- Covers the wires between two motors on the inner side of a small robot's right thigh, so that the other leg cannot snag them.
- Datum: hip axis, thigh upright. The motors' backs lie in one plane, and the knee axis is 140 mm below the hip axis.
- Fixing points, M2.5 threads in the backs: 23.1 ahead and 36.3 below; 9.3 behind and 42.0 below; 28.5 ahead and 107.8 below; 2.6 behind and 97.1 below.
- Power plugs, 10 mm wide, end 35 mm from each motor's axis. The upper one points down and 10° forward, the lower one up and 19° forward. Their wires must bend in under the cover.
- Most wires lie in a hollow between the motors, below the plane of the backs.
- No load but knocks. Stay low: the other leg passes close by.
- Two a year.

Four fixing points at uneven places define a crooked four-sided plate. It carries no load, so it is as thin as a robust print allows: 2 mm of PA12. At two a year a print also costs less than a cut and drilled sheet with four spacers.

The plate stands 2 mm off the motors' backs. Under each corner a round ear, 8.5 mm across, fills that gap, so the M2.5 screws clamp solid nylon 4 mm thick and do not bow the plate. The whole cover rises only 4 mm above the backs, and its screw heads 2.5 mm more.

The plugs end short of the plate's edges. A notch 13 mm wide, with a rounded end, is cut into the upper and the lower edge between the ears. The wires leave each 10 mm plug through it and turn down into the hollow.

There are also four small 2.2 mm holes in the plate. No screw, wire or cable tie uses them and no need in the brief asks for them, so leave them out of the next print.

The model, in OpenSCAD:

```openscad
// Cable cover right.

$fn = 96;
eps = 0.01;

THIGH = 140;
CLEAR = 2.9;  // clearance holes
UNIT_LENGTH = 44;
UNIT_BACK_R = 43;
UNIT_X = 23;  // flange faces, outward of the leg's middle
HIP_CLOCK = 10;
KNEE_CLOCK = 19;
COVER_LIFT = 2;
COVER_T = 2;
EAR_GRIP = 4;
COVER_HOLES = [for (y = [-18, -1], z = [-55, -85]) [y, z]];

// Each actuator as [z of its axis, direction of its plug], seen on the thigh's (y, z)
HIP_UNIT = [0, -90 - HIP_CLOCK];
KNEE_UNIT = [-THIGH, 90 + KNEE_CLOCK];

back = UNIT_LENGTH - UNIT_X;

function back_hole(unit, angle) =
    [0, unit[0]] + UNIT_BACK_R * [cos(unit[1] + angle), sin(unit[1] + angle)];

// The two back screws beside the plugs of hip and knee actuator, as (y, z) on the thigh.
hip_front = back_hole(HIP_UNIT, -22.5);
hip_rear = back_hole(HIP_UNIT, 22.5);
knee_front = back_hole(KNEE_UNIT, 22.5);
knee_rear = back_hole(KNEE_UNIT, -22.5);
cover_ears = [hip_front, hip_rear, knee_front, knee_rear];

// Extrudes a (y, z) profile from x0 to x1.
module raised(x0, x1) {
    translate([x0, 0, 0])
        rotate([90, 0, 90])
            linear_extrude(x1 - x0)
                children();
}

module discs(spots, d) {
    for (p = spots)
        translate(p)
            circle(d = d);
}

module plug_opening(unit, size, radius) {
    translate([0, unit[0]])
        rotate(unit[1])
            translate([UNIT_BACK_R, 0])
                offset(r = radius)
                    square([size[0] - 2 * radius, size[1] - 2 * radius], center = true);
}

module cable_cover_right() {
    difference() {
        union() {
            raised(back + COVER_LIFT, back + COVER_LIFT + COVER_T)
                polygon([
                    knee_front - [4, 0],
                    hip_front - [4, 0],
                    hip_rear + [4, 0],
                    knee_rear + [4, 0]
                ]);
            raised(back, back + EAR_GRIP)
                discs(cover_ears, 8.5);
        }
        raised(back - eps, back + 8) {
            for (unit = [HIP_UNIT, KNEE_UNIT])
                plug_opening(unit, [24, 13], 5);
            discs(cover_ears, CLEAR);
            discs(COVER_HOLES, 2.2);
        }
    }
}

cable_cover_right();
```
